A robot's camera mast rises from a sheet-metal tower, and this is the tower's left wall. Heights count from the steel bridge it stands on, lengths from the tower's rear edge and widths from its centreline. The bridge runs from 53 to 266 mm and has M6 threads at 83 and 238 mm, 126 mm out. The roof strip goes up the front at 270 mm and over the top at 467 mm, with an outer bend radius of 22 mm, and ends 108.1 mm out, where the wall must meet it. At a height of 70 mm the deck closes round the tower and leaves 111 mm on this side. The wall helps to steady the tower's top against 150 N fore and aft, in rain and spray; 150 a year.

The wall's inner face must be 108.1 mm out and the deck begins at 111 mm, so only thin sheet fits. I use 1.9 mm DC01, which puts the outer face at 110 mm and leaves 1 mm to the deck. As a flat panel 270 mm deep it is very stiff fore and aft, where the 150 N acts. Bare DC01 would rust in rain and spray, so the wall is painted once it is welded to the roof strip.

The outline follows the roof strip, with a 22 mm corner at the top front, so both edges are flush for welding.

At the bottom the sheet turns outward into a foot that reaches 136 mm and takes the two M6 screws in 6.6 mm holes. Turned outward, the foot can be reached with a key while the deck is off, and it then lies hidden below the deck. It is 193 mm long and stops 10 mm short of each end of the bridge. One straight bend with a 2.5 mm inner radius makes it, so laser and brake are all the tooling needed.

The part in FreeCAD (millimetres):

```python
"""Left tower side. The bridge's top is at z = 618 and the tower's rear edge at x = 282; y counts from the centreline."""

import FreeCAD as App
import Part
from FreeCAD import Vector
import math

SHEET = 1.9
CLEAR = {3: 3.4, 4: 4.5, 5: 5.5, 6: 6.6, 8: 9, 10: 11, 12: 13.5, 16: 18}
TOWER_REAR, TOWER_FRONT, TOWER_HALF, TOWER_TOP, TOWER_ROUND = 282, 552, 110, 1085, 22
BRIDGE_FROM, BRIDGE_TO, BRIDGE_TOP, BRIDGE_SCREWS_X, TOWER_FOOT = 335, 548, 618, (365, 520), 26
SHELL_BEND = 2.5

TOWER_LOW = BRIDGE_TOP + SHELL_BEND + SHEET
TOWER_SCREWS = [(x, TOWER_HALF + 16) for x in BRIDGE_SCREWS_X]


def tower_side():
    inner = TOWER_HALF - SHEET
    wall = Part.makeBox(TOWER_FRONT - TOWER_REAR, SHEET, TOWER_TOP - TOWER_LOW, Vector(TOWER_REAR, inner, TOWER_LOW))
    corner = Vector(TOWER_FRONT, inner + SHEET / 2, TOWER_TOP)
    wall = wall.makeFillet(TOWER_ROUND, [e for e in wall.Edges if e.CenterOfMass.distanceToPoint(corner) < 0.01])

    def at(y, z):
        return Vector(BRIDGE_FROM + 10, y, z)

    bend_y = TOWER_HALF + SHELL_BEND
    end_y = TOWER_HALF + TOWER_FOOT
    outer_mid = (SHELL_BEND + SHEET) * math.sqrt(0.5)
    inner_mid = SHELL_BEND * math.sqrt(0.5)
    foot = Part.Wire([
        Part.LineSegment(at(end_y, BRIDGE_TOP), at(bend_y, BRIDGE_TOP)).toShape(),
        Part.Arc(at(bend_y, BRIDGE_TOP), at(bend_y - outer_mid, TOWER_LOW - outer_mid), at(inner, TOWER_LOW)).toShape(),
        Part.LineSegment(at(inner, TOWER_LOW), at(inner, TOWER_LOW + 10)).toShape(),
        Part.LineSegment(at(inner, TOWER_LOW + 10), at(TOWER_HALF, TOWER_LOW + 10)).toShape(),
        Part.LineSegment(at(TOWER_HALF, TOWER_LOW + 10), at(TOWER_HALF, TOWER_LOW)).toShape(),
        Part.Arc(at(TOWER_HALF, TOWER_LOW), at(bend_y - inner_mid, TOWER_LOW - inner_mid), at(bend_y, BRIDGE_TOP + SHEET)).toShape(),
        Part.LineSegment(at(bend_y, BRIDGE_TOP + SHEET), at(end_y, BRIDGE_TOP + SHEET)).toShape(),
        Part.LineSegment(at(end_y, BRIDGE_TOP + SHEET), at(end_y, BRIDGE_TOP)).toShape(),
    ])
    foot = Part.Face(foot).extrude(Vector(BRIDGE_TO - BRIDGE_FROM - 20, 0, 0))
    part = wall.fuse(foot).removeSplitter()
    for x, y in TOWER_SCREWS:
        part = part.cut(Part.makeCylinder(CLEAR[6] / 2, SHEET + 2, Vector(x, y, BRIDGE_TOP - 1)))
    return part


result = tower_side()
Part.show(result)
```
